Dust must be kept out of a ball-guide carriage, and grease in, by a seal at each end that wipes a steel rail at up to 2 m/s and 0 to 60 °C with no more than 1.5 N of drag. Seen from the centre plane and the mounting face, the rail is 15 mm wide, from 6 to 16 mm down, with 0.7 mm chamfers, a groove for 3 mm balls in each side on a line at ±7.9 mm, 9 mm down, and a slot 1.2 mm high at its bottom, reaching in to ±5.5 mm; a steel plate 0.3 mm thick backs the seal, and on it bear 4.5 mm screw heads at ±9 mm, 3.5 mm down, and a 3.8 mm nipple collar at 0, 3 mm down. Room is 32 mm wide, 12.5 mm deep and 2.5 mm thick; 400,000 are wanted yearly.

Nitrile rubber stands the grease and this temperature, and it can be cured onto the primed plate in the mould, so nothing has to be glued later.

Low drag settles the shape. The body is 1.5 mm thick, but only one edge touches the rail, with 0.1 mm of interference. A groove 0.7 mm deep behind that edge leaves a lip that leans outward, 0.25 mm thick at its tip, and bends instead of being squeezed. The heel stands 0.3 mm clear of the rail. The lip follows the top, the sides and the ball grooves, and tongues fill the slots with 0.05 mm of play, so they close them without rubbing. Holes of 4.8 and 3.9 mm let the screw heads and the collar through to the steel. Two pips, 0.6 mm high, stand on the outer face.

CAD program (build123d, mm):

```python
"""End seal.

y = 0 is the centre plane and z = 0 the mounting face, with z growing downward, to the rail's foot.
x = 0 is the seal's back, which lies on the carriage's end cap; x grows outward.
"""

from math import cos, radians, sin, sqrt
from build123d import *

BLOCK_H = 12
CHANNEL_W, ROOF_Z, ROOF_R = 16.2, 5.6, 1.5  # the end cap's channel round the rail; not cut in the seal
RAIL_W = 15
RAIL_H = 10
RAIL_FOOT_Z = 16
RAIL_CHAMFER = 0.7
SLOT_W, SLOT_DEPTH = 1.2, 2  # the rail's slots clear the wire that holds the balls in the carriage
BALL_D, BALL_Y, BALL_Z = 3, 7.9, 9  # the ball line lies 3 under the rail's top
ARCH_R = 1.6
CONTACT_ANGLE = 45
CAP_W = 31.4
CAP_Z0 = 0.5
CAP_Z1 = 11.9
CAP_TOP_CHAMFER, CAP_LEG_CHAMFER = 1.4, 0.7
SEAL_T, SEAT_D = 1.5, 4.8
PLATE_T, PLATE_INSET = 0.3, 0.8  # steel plate in the seal's back, on which screws and nipple bear
LUG_W, LUG_H = 5, 0.4  # it widens round the grease port
PLATE_GAP_W, PLATE_GAP_Z, PLATE_GAP_R = 17.8, 5, 3  # its opening round the rail
LIP_T, LIP_ROOT = 0.25, 0.8  # the lip's back stands so far off the rail, at its tip and at its root
LIP_RELIEF = 0.3  # its heel is clear of the rail
LIP_GROOVE_SIDE, LIP_GROOVE_TOP, LIP_GROOVE_DEPTH = 1.5, 1.2, 0.7  # the groove behind it reaches so far from the rail
LIP_PRESS, LIP_LEAD = 0.1, 0.1  # a steel rail bends the lip so far, with 0.9 N a seal; its lead-in
TONGUE_PLAY = 0.05  # in the rail's wire slot
PIP_D, PIP_H, PIP_Y, PIP_Z = 1.3, 0.6, 13.5, 3.3
SCREW_Y = 9
SCREW_Z = 3.5
SCREW_HOLE = 2.7
PORT_Z = 3
PORT_HOLE = 3.2
COLLAR_SEAT = 3.9
RAIL_Z = RAIL_FOOT_Z - RAIL_H / 2
UP = (Align.CENTER, Align.MIN)


def pair(y, z):
    return [(-y, z), (y, z)]


def raceways(way, play=0):
    """Gothic arches, of the block (way 1) or the rail (-1): two arcs that touch the ball under the contact angle."""
    off, angle = ARCH_R - BALL_D / 2, radians(CONTACT_ANGLE)
    with BuildSketch() as arches:
        with Locations((BALL_Y - way * off * cos(angle), BALL_Z)):
            Circle(BALL_D)
            for up in (-1, 1):
                with Locations((0, up * off * sin(angle))):
                    Circle(ARCH_R + play, mode=Mode.INTERSECT)
        mirror(about=Plane.YZ)
    return arches.sketch


def rail_section(more=0, play=0):
    """Mini rail 15 without its wire slots; made more all round, or with play in its grooves."""
    with BuildSketch() as section:
        with Locations((0, RAIL_Z)):
            Rectangle(RAIL_W + 2 * more, RAIL_H + 2 * more)
        chamfer(section.vertices(), RAIL_CHAMFER + more * (2 - sqrt(2)))
        add(raceways(-1, play - more), mode=Mode.SUBTRACT)
    return section.sketch


def wire_slots(play=0):
    with BuildSketch() as slots:
        with Locations(pair(RAIL_W / 2, BALL_Z)):
            RectangleRounded(2 * (SLOT_DEPTH - play), SLOT_W - 2 * play, 0.3)
    return slots.sketch


def round_the_rail(*stations):
    """A body that follows the rail's section; each station is an x, and how far it stands off the rail there."""
    with BuildPart() as body:
        for x, more in stations:
            with BuildSketch(Plane.YZ.offset(x)):
                add(rail_section(more))
        loft(ruled=True)
    return body.part


def end_outline(channel=True):
    """Outline of cap and seal."""
    with BuildSketch() as outline:
        with Locations((0, CAP_Z0)):
            Rectangle(CAP_W, CAP_Z1 - CAP_Z0, align=UP)
        chamfer(outline.vertices().group_by(Axis.Y)[0], CAP_TOP_CHAMFER)
        chamfer(outline.vertices().group_by(Axis.Y)[-1], CAP_LEG_CHAMFER)
        if channel:
            with Locations((0, ROOF_Z)):
                RectangleRounded(CHANNEL_W, BLOCK_H, ROOF_R, align=UP, mode=Mode.SUBTRACT)
    return outline.sketch


def make_seal_plate():
    with BuildPart() as plate:
        with BuildSketch(Plane.YZ):
            add(end_outline(channel=False))
            offset(amount=-PLATE_INSET, kind=Kind.INTERSECTION)
            with Locations((0, CAP_Z0 + PLATE_INSET)):
                Trapezoid(LUG_W, LUG_H, 45, rotation=180, align=UP)
            with Locations((0, PLATE_GAP_Z)):
                RectangleRounded(PLATE_GAP_W, BLOCK_H, PLATE_GAP_R, align=UP, mode=Mode.SUBTRACT)
            with Locations(pair(SCREW_Y, SCREW_Z)):
                Circle(SCREW_HOLE / 2, mode=Mode.SUBTRACT)
            with Locations((0, PORT_Z)):
                Circle(PORT_HOLE / 2, mode=Mode.SUBTRACT)
        extrude(amount=PLATE_T)
    return plate.part


with BuildPart() as seal:
    with BuildSketch(Plane.YZ):
        add(end_outline(channel=False))
    extrude(amount=SEAL_T)
    outer = Plane.YZ.offset(SEAL_T)
    with BuildPart(mode=Mode.SUBTRACT):  # the groove leaves a thin lip that leans outward and bends
        with BuildSketch(outer), Locations((0, RAIL_Z)):
            Rectangle(RAIL_W + 2 * LIP_GROOVE_SIDE, RAIL_H + 2 * LIP_GROOVE_TOP)
        extrude(amount=-LIP_GROOVE_DEPTH)
        add(round_the_rail((SEAL_T - LIP_GROOVE_DEPTH, LIP_ROOT), (SEAL_T, LIP_T)), mode=Mode.SUBTRACT)
    with BuildPart(mode=Mode.SUBTRACT):  # only the lip's edge touches the rail; tongues stand clear in its slots
        add(round_the_rail((0, LIP_RELIEF), (SEAL_T - LIP_LEAD, -LIP_PRESS), (SEAL_T, LIP_LEAD - LIP_PRESS)))
        with BuildSketch(Plane.YZ):
            add(wire_slots(TONGUE_PLAY))
        extrude(amount=SEAL_T - LIP_LEAD, mode=Mode.SUBTRACT)
    add(make_seal_plate(), mode=Mode.SUBTRACT)
    with Locations(outer):
        with Locations(pair(SCREW_Y, SCREW_Z)):
            Hole(SEAT_D / 2)
        with Locations((0, PORT_Z)):
            Hole(COLLAR_SEAT / 2)
    with BuildSketch(outer):
        with Locations(pair(PIP_Y, PIP_Z)):
            Circle(PIP_D / 2)
    extrude(amount=PIP_H)

result = seal.part
```
